The fixed outer tube of a linear actuator on a robot's spraying arm: a bronze nut 27.6 mm across slides inside it, and a rod comes out at the top. Its foot enters a bearing seat of 32.02 mm by 3 mm and shuts the bearing's outer ring in. From that foot, a 2 mm motor bracket with a 32.2 mm hole is welded round it at 3 to 5 mm, and a 2 mm switch ear with the same hole at 118 to 120 mm. A plastic guide collar is pressed over the upper end; its socket, 31.9 mm across and 18 deep, begins at 120 mm. If somebody lifts the arm, the bearing pushes on the foot with 300 N. Disinfectant mist settles on it, and it is in plain view. Production is 20 a year.

Standard bright tube in 304, 32 × 2 mm, has the right nominal bore: 28 mm gives the 27.6 mm nut 0.2 mm of air on each side. A wall 10% over size takes all of that, and so can the seam inside a welded tube, or the shrinkage under the switch ear's weld, which the nut reaches. So the tube is bought seamless or with its inner seam removed, and a 27.8 mm plug must pass right through after welding; where it sticks, the bore is honed. Only the ends need the lathe, and the polished outside can stay as it is.

The length follows from the collar: 120 + 18 = 138 mm.

The foot is turned down to 31.9 mm for 3.5 mm, so it slips into the bearing's seat. That one fit centres the tube on the screw and keeps the bearing in place. Its end face has about 107 mm² between the chamfers, so 300 N is under 3 MPa. A short taper leads back to the full 32 mm just below the bracket's upper edge, where the weld lies.

The top keeps its full diameter too, which makes it 0.1 mm larger than the collar's socket and, with a knurl 14 mm long, which the program does not draw, holds the collar by a press fit. A 0.5 mm chamfer starts the collar straight, and small chamfers in the bore protect the nut.

The part in build123d (millimetres):

```python
"""Front barrel."""

from build123d import *

LEAD_IN = 0.5
SLEW = 35
LEAN = 9.5
RISE = 11
SHOULDER, FRONT_PIVOT = (-47, 452), (116, 450)
LINK_L = 465
ROD_PIN_Z = 297
HEEL = (-76, 49)
TAIL = (-110, -8)
STIRRUP_T = 2
STIRRUP_TOP = 74
THRUST_T = 15
BARREL_SPIGOT = (31.9, 3)  # enters the bearing's seat: it centres the screw in the barrel, and shuts the bearing in
BEARING_TOP = THRUST_T - BARREL_SPIGOT[1]
MOTOR_Z = STIRRUP_TOP - STIRRUP_T - THRUST_T
BARREL_D = 32
BARREL_WALL = 2
COLLAR_SOCKET = 18
COLLAR_Z = {"front": 189, "rear": 259}
ARM = Rot(0, 0, 90 + SLEW)
LINK = ARM * Pos(SHOULDER[0], 0, SHOULDER[1]) * Rot(0, LEAN, 0)
BOOM = LINK * Pos(0, 0, LINK_L) * Rot(0, -LEAN - RISE, 0)


def spot(frame, x=0, y=0, z=0):
    return (frame * Pos(x, y, z)).position


def way(frame, x, y, z):
    return (spot(frame, x, y, z) - frame.position).normalized()


def strut(foot, eye):
    """The frame of an actuator between two pins, and its length."""
    return Location(Plane(foot, x_dir=way(ARM, 0, 1, 0).cross(eye - foot), z_dir=eye - foot)), round((eye - foot).length, 3)


ACTUATOR, SPAN = {}, {}
ACTUATOR["front"], SPAN["front"] = strut(spot(ARM, FRONT_PIVOT[0], 0, FRONT_PIVOT[1]), spot(LINK, z=ROD_PIN_Z))
ACTUATOR["rear"], SPAN["rear"] = strut(spot(LINK, HEEL[0], 0, HEEL[1]), spot(BOOM, TAIL[0], 0, TAIL[1]))
BARREL_L = {end: COLLAR_Z[end] + COLLAR_SOCKET - MOTOR_Z - BEARING_TOP for end in SPAN}


def chamfered(outline, bore=False):
    """A turned outline with its chamfers drawn out as points."""
    points = []
    for k, (d, z, *edge) in enumerate(outline):
        if not edge:
            points.append((d, z))
            continue
        face = (d + (2 if bore else -2) * edge[0], z)
        starts = k == 0 or outline[k - 1][1] == z
        points += [face, (d, z + edge[0])] if starts else [(d, z - edge[0]), face]
    return points


def turned(outline, bore=None):
    """Half the section of a turned piece, in the XZ plane."""
    inside = chamfered(bore, True) if bore else [(0, outline[0][1]), (0, outline[-1][1])]
    with BuildSketch(Plane.XZ) as section:
        Polygon(*[(d / 2, z) for d, z in chamfered(outline) + inside[::-1]], align=None)
    return section.sketch


def plain(d, low, high, edge=LEAD_IN):
    return [(d, low, edge), (d, high, edge)]


def barrel_outline(end):
    spigot, shoulder = BARREL_SPIGOT[0], BARREL_SPIGOT[1] + 0.5
    return [(spigot, 0, LEAD_IN), (spigot, shoulder), (BARREL_D, shoulder + 1), (BARREL_D, BARREL_L[end], LEAD_IN)]


end = "front"

with BuildPart() as tube:
    revolve(turned(barrel_outline(end), plain(BARREL_D - 2 * BARREL_WALL, 0, BARREL_L[end], 0.3)), Axis.Z)

result = tube.part
```
